Two of these light-carrying blades spring out from the flanks of a costume gauntlet, one on each side, so 300 are needed a year. One shape should serve both: the servo is at +w on one side and at −w on the other.

Datum: the hinge axis, at the blade's middle (w = 0).
- Bracket faces at 8 mm on the bearing side and 9.9 mm on the servo side.
- Servo horn: outer face at w 5.5, hub 7 mm, arm 4 mm wide reaching 10 mm.
- Steel sleeve: 4 mm, on the axis, from the horn into the bracket.
- The bracket's floor lies 6.6 mm from the axis.
- Lamp strip: 112.5 x 8 x 0.5 mm, nine lamps at 12.5 mm pitch standing 1.7 mm high, leads on its back. Clear window: 117.4 x 11 x 1 mm, flush, with a 7.4 mm hole round each 7 mm lamp.
- Last lamp at least 140 mm from the hinge; whole blade at most 175 mm.
- Swing 107° at 500°/s; 0.06 N m lasting.
- Knock: 30 N on the tip.

The blade must be light enough for the servo and stiff enough for a knock. I make it 158 mm long from the hinge (163.5 with the hub), 15 wide at the hinge, 20 wide past the bracket and 8 thick, with the last lamp at 145 mm. It is solid ABS, printed flat on its back: the layers then run along the blade, and the lamp recess faces up without support.

The strip lies 2.6 mm deep, so its lamps end 0.4 mm below the face, and the window drops into a 1 mm step. A 2.6 mm hole leads the wires out at the back.

Each side has a 2 mm pocket in the horn's shape, which carries the torque and lets one fin serve left and right. The 5.5 mm hub clears the bracket's floor by 1.1 mm.

The lead hole, 118 mm from the tip, sets the blade's width. At 15 mm wide all along, the section there would have only about 77 mm³, and 30 N would give 46 MPa, more than ABS bears. So the blade widens from 15 to 20 mm, by a 45° shoulder that starts 30 mm off the hinge, where it is past the bracket. The section at the lead hole then has 131 mm³, and 30 N gives 27 MPa there; the 15 x 8 mm root, with 160 mm³, sees 28 MPa. Printed ABS bears about 35 MPa along its layers, so the knock is met. The extra width costs 5 g: with its lamps and window the fin weighs about 25 g and asks 0.02 N m of the servo's 0.06.

The part in build123d (millimetres):

```python
"""Lower fin. From the hinge axis, x runs to the tip and z is the brief's w; the lamps face -y, which is up in the print."""

from build123d import *

SIDES = (1, -1)
HORN_HUB_D = 7
HORN_TIP_D = 4
HORN_ARM = 8
HORN_POCKET = 2
FIN_W, FIN_FACE, FIN_HUB_R, FIN_NECK = 15, 2.5, 5.5, 9
BLADE_W, BLADE_FROM = 20, 30  # past the bracket the blade widens, to bear a knock on its tip
LAMPS = 9
LAMP_PITCH = 12.5
FIRST_LAMP = {"Upper": 18, "Lower": 45}
FIN_TIP, FIN_LEAD = 13, 5
WINDOW_W, WINDOW_T, WINDOW_END = 11, 1, 8.7
STRIP_W = 8
STRIP_DEPTH = 2.6
SLEEVE_D = 4
CUT = Mode.SUBTRACT


def block(x0, x1, y0, y1, z0, z1, mode=Mode.ADD):
    with Locations(((x0 + x1) / 2, (y0 + y1) / 2, (z0 + z1) / 2)):
        Box(abs(x1 - x0), abs(y1 - y0), abs(z1 - z0), mode=mode)


def rod(d, start, end, mode=Mode.ADD):
    way = Vector(end) - Vector(start)
    with Locations(Plane((Vector(start) + Vector(end)) / 2, z_dir=way)):
        Cylinder(d / 2, way.length, mode=mode)


def post(d, at, z0, z1, mode=Mode.ADD):
    rod(d, (*at, z0), (*at, z1), mode)


def across(y):
    """The plane at y, parallel to the lamp face; sketches on it are drawn in x and z."""
    return Plane.XZ.offset(-y)


def horn_shape(plane, play=0):
    with BuildSketch(plane) as sketch:
        Circle(HORN_HUB_D / 2 + play)
        with Locations((HORN_ARM / 2, 0)):
            SlotCenterToCenter(HORN_ARM, HORN_TIP_D + 2 * play)
    return sketch.sketch


def slot_shape(plane, x0, x1, width):
    with BuildSketch(plane) as sketch:
        with Locations(((x0 + x1) / 2, 0)):
            SlotOverall(x1 - x0, width)
    return sketch.sketch


def last_lamp(level):
    return FIRST_LAMP[level] + (LAMPS - 1) * LAMP_PITCH


level = "Lower"

first, last = FIRST_LAMP[level], last_lamp(level)
with BuildPart() as fin:
    edge = [(0, FIN_W / 2), (BLADE_FROM, FIN_W / 2), (BLADE_FROM + (BLADE_W - FIN_W) / 2, BLADE_W / 2), (last + FIN_TIP, BLADE_W / 2)]
    with BuildSketch(across(-FIN_FACE)) as blade:
        Polygon(*((x, -z) for x, z in edge), *reversed(edge), align=None)
        fillet(blade.vertices().group_by(Axis.X)[-1], BLADE_W / 2 - 0.5)
    extrude(amount=-FIN_FACE - FIN_HUB_R)
    with BuildSketch(Plane.XY):
        Circle(FIN_HUB_R)
        Polygon((0, 0), (1.5, -FIN_HUB_R + 0.3), (FIN_NECK, -FIN_FACE), (FIN_NECK, 0), align=None)
    extrude(amount=FIN_W / 2, both=True)
    face = across(-FIN_FACE)
    extrude(slot_shape(face, first - WINDOW_END - 0.15, last + WINDOW_END + 0.15, WINDOW_W + 0.3), amount=-WINDOW_T, mode=CUT)
    end = LAMP_PITCH / 2 + 0.4
    block(first - end, last + end, -FIN_FACE, STRIP_DEPTH - FIN_FACE, -STRIP_W / 2 - 0.2, STRIP_W / 2 + 0.2, CUT)
    # The leads come through to the pads on the strip's back
    rod(2.6, (first - FIN_LEAD, -FIN_FACE, 0), (first - FIN_LEAD, FIN_HUB_R, 0), CUT)
    for side in SIDES:
        extrude(horn_shape(Plane.XY.offset(side * FIN_W / 2), 0.15), amount=-side * HORN_POCKET, mode=CUT)
    post(SLEEVE_D + 0.2, (0, 0), -FIN_W / 2, FIN_W / 2, CUT)

result = fin.part
```
